Design the small gear that takes the drive from a pool robot's sealed motor unit to its tracks. It sits on an 8 mm stainless shaft that turns at 110 rpm and delivers 1.5 N m, or 1.9 N m at the current limit.

Distances run outward from the end of the shaft's seal housing, which the gear mustn't touch. A 3 × 16 mm cross pin, a slotted spring pin to ISO 8752, passes through the shaft at 4.5 mm. The mating gear is acetal, with 24 teeth of module 2 and 20°, and occupies 8 to 16 mm; its axis is 44.25 mm away. A groove for a retaining clip starts at 16 mm, and a wall stands at about 20 mm. The gear runs open in pool water with some sand. Volume: 40,000 a year.

Module 2 at 44.25 mm centres leaves room for 20 teeth with 0.25 mm of extra distance for moulding scatter. Each tooth is also thinned by 0.25 mm, so grit and swelling don't lock the mesh.

The gear is moulded in PBT with 30% glass. It is stiff, takes up little water, and isn't the same plastic as its acetal mate, which would wear faster against itself. At 1.9 N m the teeth carry 95 N; over 8 mm that is about 19 MPa by Lewis. Their roots have a 0.7 mm radius.

A 3 mm web joins the rim to a hub that reaches inward to 1 mm from the seal housing. The hub widens into a bar 7 mm wide with a slot for the cross pin, open at its end, so the gear pushes on over the fitted pin and the clip holds it there. The pin presses on the slot with about 158 N a side, or 13 MPa.

The slot is 3.6 mm wide at its floor, because the pin's free ends can spring open to as much as 3.5 mm. A slot of 3.1 mm, cut to the pin's nominal size, would be 0.4 mm too narrow for them, and the gear would jam on them or split. The floor also lies 0.25 mm deeper than a pin of just 3 mm needs. This leaves about 1.7 mm of wall on each side. A pin that opens less leaves the gear a little play as it reverses, and up to 0.25 mm along the shaft, which still keeps it 0.75 mm off the seal housing.

The model, in build123d:

```python
"""Pinion. Z runs outward along the shaft, and the end of the seal housing lies at Z = 138."""

from math import acos, cos, degrees, hypot, pi, radians, sin, tan
from build123d import *

SIDES = (1, -1)
DRAFT = 1
FINE_DRAFT = 0.6
ROOT_R = 0.7
LAND = 2.8
SHAFT_D = 8
MODULE = 2
PINION_TEETH = 20
GEAR_X = 146
GEAR_WIDTH = 8
GEAR_HUB = 7
BACKLASH = 0.5
PIN_OPEN, PIN_LENGTH = 3.5, 16  # the free ends of a 3 mm spring pin can open that far
PINION_PIN_X = 142.5


def lean(height, draft=DRAFT):
    return abs(height) * tan(radians(draft))


def polygon(*points, plane=Plane.XY):
    """A third number is the radius of that corner."""
    face = Face(Wire.make_polygon([plane.from_local_coords(p[:2]) for p in points]))
    for x, y, r in (p for p in points if len(p) == 3):
        face = face.fillet_2d(r, [face.vertices().sort_by_distance(plane.from_local_coords((x, y)))[0]])
    return face


def section(*points):
    """Half section (radius, z), to revolve about Z."""
    return polygon(*points, plane=Plane.XZ)


def turned(*points):
    return Solid.revolve(section(*points), 360, Axis.Z)


def boss(d, root, tip, draft=DRAFT):
    """Round boss, d across at its tip and wider at its root."""
    return turned((0, root), (d / 2 + lean(tip - root, draft), root), (d / 2, tip), (0, tip))


def waisted(d, low, high, land):
    """Moulded hole that is straight between the two heights of its land, and drafted out to each end."""
    ends = [[(d / 2 + lean(z - at, FINE_DRAFT), z)] if abs(z - at) > 0.01 else [] for z, at in zip((low, high), land)]
    return turned((0, low), *ends[0], (d / 2, land[0]), (d / 2, land[1]), *ends[1], (0, high))


def grown(outline, by):
    half, front, rear, front_r, rear_r = outline
    return half + by, front - by, rear + by, front_r and max(front_r + by, 0.5), rear_r and max(rear_r + by, 0.5)


def plan(outline, z=0.0, x=0.0):
    """An outline as a face at height z, centred on x."""
    half, front, rear, front_r, rear_r = outline
    corners = [(1, front, 1, front_r, -90), (1, rear, -1, rear_r, 0), (-1, rear, -1, rear_r, 90), (-1, front, 1, front_r, 180)]
    arcs = [[Vector(x + s * (half - r) + r * cos(radians(a + t)), y + way * r + r * sin(radians(a + t)), z) for t in (0, 45, 90)]
            for s, y, way, r, a in corners]
    edges = []
    for arc, following in zip(arcs, arcs[1:] + arcs[:1]):
        edges += [Edge.make_three_point_arc(*arc)] if arc[0] != arc[2] else []
        edges.append(Edge.make_line(arc[2], following[0]))
    return Face(Wire(edges))


def between(*faces):
    return Solid.make_loft([f.outer_wire() for f in faces], ruled=True)


def drafted(outline, root, tip, draft=DRAFT, x=0.0):
    """Prism that has the outline at its root and narrows toward its tip (or widens, with a negative draft)."""
    return between(plan(outline, root, x), plan(grown(outline, -lean(tip - root, draft)), tip, x))


def slab(face, start, end):
    return Solid.extrude(Pos(0, 0, start) * face, (0, 0, end - start))


def polar(centre, r, angle):
    return centre[0] + r * cos(radians(angle)), centre[1] + r * sin(radians(angle))


def pin_hub(web, tip, pin, hole=SHAFT_D + 0.1):
    """A hub from the middle of a web, and the bore and slot in it that take a shaft and its cross pin."""
    way, reach = (1 if tip > web else -1), PIN_LENGTH / 2 + 0.3
    hub = boss(13.5, web, tip) + Rot(0, 0, 90) * drafted((3.5, -reach - 1.8, reach + 1.8, 3, 3), tip, web, -DRAFT)
    floor = pin - way * PIN_OPEN / 2
    slot = drafted((PIN_OPEN / 2 + 0.05, -reach, reach, 0, 0), floor, tip + way, -FINE_DRAFT)
    reliefs = [drafted((1.3, *sorted((s * 5.6, s * (reach - 0.3))), 0, 0), web + way * 1.5, floor + way, -FINE_DRAFT) for s in SIDES]
    return hub, [*(Rot(0, 0, 90) * each for each in (slot, *reliefs)), waisted(hole, web - 16, web + 16, (web - LAND, web + LAND))]


def gear_face(teeth):
    """Involute teeth of 20 degrees, with rounded roots; each gear gives half of the backlash."""
    pitch = MODULE * teeth / 2
    base, root, tip = pitch * cos(radians(20)), pitch - 1.25 * MODULE, pitch + MODULE
    foot = max(base, root + MODULE / 2)  # the flanks are radial below it
    involute = lambda r: degrees(tan(acos(base / r)) - acos(base / r))
    half = lambda r: degrees((pi * MODULE - BACKLASH) / 4 / pitch) + involute(pitch) - involute(max(r, foot))
    edges = []
    for k in range(teeth):
        at = lambda r, s, step=0: polar((0, 0), r, 360 * (k + step) / teeth + s * half(r))
        edges += [Edge.make_line(at(root, -1), at(foot, -1)), Edge.make_three_point_arc(at(foot, -1), at(pitch, -1), at(tip, -1)),
                  Edge.make_line(at(tip, -1), at(tip, 1)),
                  Edge.make_three_point_arc(at(tip, 1), at(pitch, 1), at(foot, 1)), Edge.make_line(at(foot, 1), at(root, 1)),
                  Edge.make_line(at(root, 1), at(root, -1, 1))]
    face = Face(Wire(edges))
    return face.fillet_2d(ROOT_R, [v for v in face.vertices() if hypot(v.X, v.Y) < root + 0.01])


teeth = PINION_TEETH
pin = PINION_PIN_X

low, high = GEAR_X, GEAR_X + GEAR_WIDTH
rim, middle = MODULE * (teeth / 2 - 1.25) - 2.3, GEAR_X + GEAR_WIDTH / 2
hub, cuts = pin_hub(middle, high + GEAR_HUB if pin > high else low - GEAR_HUB, pin)
with BuildPart() as gear:
    add(slab(gear_face(teeth), low, high))
    for face, web in ((low, middle - 1.5), (high, middle + 1.5)):
        revolve(section((6.4, face), (rim, face), (rim - 0.2, web), (6.6, web)), Axis.Z, mode=Mode.SUBTRACT)
    add(hub)
    add(cuts, mode=Mode.SUBTRACT)

result = gear.part
```
